This part holds the cells of a battery pack that slides and rolls ±90° inside a pressure hull. Datum: hull axis and the pack's front face.

- Fourteen cell sticks, Ø34.5 × 250, 410 g each, bonded in. From the top: eight on R85 at ±92.5, 117.5, 142.5 and 167.5°; six on R48 at ±68.5, 113 and 157.5°.
- Steel end plates at 0 and 261 mm, tied by three 8 mm rods at (0, −65) and (±59, 37).
- A circuit board sits at 253 mm, screwed at (±80, 22) and (0, −30). Its 3 mm lead leaves forward at x = −68, about 50 mm above the axis, for a coil that pulls on it as the pack slides, and needs holding.
- A 40 mm square beam runs along the axis. A saddle 76 mm wide lies over it from 36 mm up.
- A sensor, a motor and the lead's coil hang over the pack, down to 50 mm above the axis, between x = −61 and 51. The pack slides under them.
- The pack enters a Ø208 bore.

The room is dry. The pack tilts to 27° and is built standing on end. Twenty a year.

Fourteen pockets, a deep notch and a lead holder in one piece, 20 times a year, suit nylon powder printing in PA12: no tool, and no supports to clear from the pockets.

- Five webs 6 mm thick hold the sticks instead of a solid block. Pockets of Ø35.2 leave 0.35 mm all round for the adhesive, and a 2 mm floor with smaller holes stops each stick.
- The outer sticks reach R102.3. A closed 1.5 mm wall round their pockets would reach R104.1, too much for the Ø208 bore. The rim therefore stops at R96 and leaves the pockets open outward. Each opening is 29 mm wide, so a 34.5 mm stick can't leave sideways.
- The notch is 44 mm wide and reaches 22 mm below the axis, 2 mm clear of the beam.
- Columns of Ø12 round the rods run the full 261 mm, so the end plates hold the cage between them.
- Bosses take the board's screws, and an eye on the fourth web guides the lead. Its 3.5 mm hole is 0.5 mm wider than the lead, so the eye alone doesn't keep the coil's pull off the board. A cable tie 2.5 mm wide is therefore drawn tight round the lead at each side of the eye. Its strap, about 1 mm thick, makes the lead 5 mm across there, too wide for the hole. The ties' heads point outward, away from the coil.

The model, in CadQuery:

```python
"""Moving cage. Its rim stays inside the sticks, so that the pack enters the 208 mm bore."""

import math
import cadquery as cq


def around(radius, *angles):
    return [(radius * math.sin(math.radians(a)), radius * math.cos(math.radians(a))) for a in angles]


def mirrored(*angles):
    return [side * a for a in angles for side in (1, -1)]


CELL_PITCH = 62.5
STICK_CELLS = 4
POCKET_D = 35.2
CELL_PLACES = around(85, *mirrored(167.5, 142.5, 117.5, 92.5)) + around(48, *mirrored(157.5, 113, 68.5))
PACK_TOP = 46
PACK_LENGTH = 261
PACK_FLOOR = 2
PACK_WEB = 6
BUS_BOSS = 10
PACK_NOTCH, PACK_SEAT_X, PACK_SEAT_Y = 22, 39, 36
PACK_RODS, PACK_ROD_D, PACK_COLUMN_D = [(0, -65), (59, 37), (-59, 37)], 8, 12
BUS_Z = PACK_FLOOR + STICK_CELLS * CELL_PITCH + 1
BUS_SCREWS = [(80, 22), (-80, 22), (0, -30)]
BUS_PLUG = (-68, 8)
PACK_WEBS = [0] + [PACK_FLOOR + k * CELL_PITCH - PACK_WEB / 2 for k in range(1, STICK_CELLS)] + [BUS_Z - PACK_WEB]
MOVING_CAGE_R, LEAD_EYE, LEAD_EYE_D = 96, 9, 3.5  # an eye on its fourth web guides the pack's lead, and a cable tie at each side of it takes the pull


def cylinders(z, points, d, length):
    return cq.Workplane("XY", origin=(0, 0, z)).pushPoints(points).circle(d / 2).extrude(length)


def pack_web(radius):
    """A disc that is cut flat on top and notched for the beam and the saddle."""
    web = cq.Workplane("XY").circle(radius).extrude(PACK_WEB)
    for x, y in ((radius, PACK_TOP), (PACK_SEAT_X, PACK_SEAT_Y), (PACK_NOTCH, -PACK_NOTCH)):
        notch = cq.Workplane("XY").box(2 * x, 2 * radius, PACK_WEB, centered=(True, False, False))
        web = web.cut(notch.translate((0, y, 0)))
    return web


def cage(radius):
    web = pack_web(radius)
    part = cylinders(0, PACK_RODS, PACK_COLUMN_D, PACK_LENGTH)
    for z in PACK_WEBS:
        part = part.union(web.translate((0, 0, z)))
    return (
        part.union(cylinders(BUS_Z - BUS_BOSS, BUS_SCREWS, 7, BUS_BOSS))
        .cut(cylinders(PACK_FLOOR, CELL_PLACES, POCKET_D, BUS_Z - PACK_FLOOR))
        .cut(cylinders(0, CELL_PLACES, POCKET_D - 10, PACK_FLOOR))
        .cut(cylinders(0, PACK_RODS, PACK_ROD_D + 0.5, PACK_LENGTH))
        .cut(cylinders(BUS_Z - BUS_BOSS, BUS_SCREWS, 2.3, BUS_BOSS))
    )


x, z = BUS_PLUG[0], PACK_WEBS[3]
eye = (
    cq.Workplane("XY", origin=(x, PACK_TOP + LEAD_EYE / 2, z))
    .rect(LEAD_EYE, LEAD_EYE)
    .circle(LEAD_EYE_D / 2)
    .extrude(PACK_WEB)
)

result = cage(MOVING_CAGE_R).union(eye)
```
